- Half of a universal joint at the end of a platform leg.
- Datum: centre of the joint's cross; the mounting face lies 32 mm below it.
- Cross: bought, with two needle cups of 20.02 mm pressed into this part. Their outer ends are 27.5 mm from the centre. Clips in the cups bear on the inside, 19 mm from the centre.
- Mounting face: a 19 mm bore on the axis, and four M6 screws on a 50 mm square, put in from the cross's side.
- The opposite half swings 45° either way. Its ears reach 13 mm past the cross's axis, at up to 27.5 mm from the centre.
- Load: 7 kN, push and pull, reversing.
- 360 a year. Dry room, greased cups.

The two cup bores must share one axis, parallel to the mounting face, so I mill the yoke in one piece from C45 and bore both ears in line. A welded yoke would pull out of true.

The clips and the cup ends fix the ears from 19 to 27.5 mm, 8.5 mm thick. I make them 26 mm wide, which leaves 3 mm of steel either side of the bore: 3,500 / (6 × 8.5) = 69 MPa per ear at 7 kN.

At 45° the opposite ear's corner comes (27.5 + 13) × 0.707 = 28.6 mm below the centre. The 6 mm base starts at 26 mm, so it would be hit. A round pocket, 36 mm wide and 3 mm deep, takes the floor to 29 mm and just clears it.

The base is 62 mm square. A pilot 2.5 mm high centres it in the 19 mm bore, so the screws needn't locate it. Blackening is enough indoors and leaves the bores to size.

CAD program (FreeCAD, mm):

```python
"""Yoke."""

import FreeCAD as App
import Part
from FreeCAD import Vector

CLEAR = {3: 3.4, 4: 4.5, 5: 5.5, 6: 6.6, 8: 9, 12: 13.5}
LEAD_IN = 0.5  # chamfer on the pilot and on the outer mouths of the cup bores
PILOT_PLAY = 0.05
YOKE_SQUARE, YOKE_R, YOKE_BACK, YOKE_T, YOKE_BOLTS = 62, 6, 32, 6, 50
YOKE_PILOT, YOKE_PILOT_H = 19, 2.5
YOKE_POCKET, YOKE_POCKET_H = 36, 3  # room for the other yoke's ears as it tilts
EAR_W, EAR_IN, EAR_OUT = 26, 19, 27.5
CUP_D = 20


def grid(x, y):
    return [(i * x / 2, j * y / 2) for i in (-1, 1) for j in (-1, 1)]


def countersink(d):
    """The room of a lead-in on a bore that runs down from z = 0."""
    return Part.makeCone(d / 2, d / 2 + LEAD_IN, LEAD_IN, Vector(0, 0, -LEAD_IN))


def ear(side):
    """An ear with its cup bore, on the +x (1) or the -x (-1) side."""
    x, r, foot = side * EAR_IN, EAR_W / 2, YOKE_T - YOKE_BACK
    outline = Part.Wire([
        Part.LineSegment(Vector(x, -r, 0), Vector(x, -r, foot)).toShape(),
        Part.LineSegment(Vector(x, -r, foot), Vector(x, r, foot)).toShape(),
        Part.LineSegment(Vector(x, r, foot), Vector(x, r, 0)).toShape(),
        Part.Arc(Vector(x, r, 0), Vector(x, 0, r), Vector(x, -r, 0)).toShape(),
    ])
    out = Vector(side, 0, 0)
    body = Part.Face(outline).extrude(out * (EAR_OUT - EAR_IN))
    bore = Part.makeCylinder(CUP_D / 2, EAR_OUT - EAR_IN + 2, out * (EAR_IN - 1), out)
    place = App.Placement(out * EAR_OUT, App.Rotation(Vector(0, 0, 1), out))
    return body.cut(bore).cut(mouth.transformed(place.toMatrix()))


hole = CLEAR[6]

mouth = countersink(CUP_D)

yoke = Part.makeBox(YOKE_SQUARE, YOKE_SQUARE, YOKE_T,
                    Vector(-YOKE_SQUARE / 2, -YOKE_SQUARE / 2, -YOKE_BACK))
corners = [e for e in yoke.Edges if e.BoundBox.ZLength > YOKE_T / 2]
yoke = yoke.makeFillet(YOKE_R, corners)
for x, y in grid(YOKE_BOLTS, YOKE_BOLTS):
    yoke = yoke.cut(Part.makeCylinder(hole / 2, YOKE_T + 2, Vector(x, y, -YOKE_BACK - 1)))
yoke = yoke.cut(Part.makeCylinder(YOKE_POCKET / 2, YOKE_POCKET_H + 1,
                                  Vector(0, 0, YOKE_T - YOKE_BACK - YOKE_POCKET_H)))

pilot = Part.makeCylinder((YOKE_PILOT - PILOT_PLAY) / 2, YOKE_PILOT_H,
                          Vector(0, 0, -YOKE_BACK - YOKE_PILOT_H))
yoke = yoke.multiFuse([ear(1), ear(-1), pilot]).removeSplitter()

bottom = -YOKE_BACK - YOKE_PILOT_H
rim = [e for e in yoke.Edges if abs(e.CenterOfMass.z - bottom) < 0.01]
yoke = yoke.makeChamfer(LEAD_IN, rim)

result = yoke
Part.show(result)
```
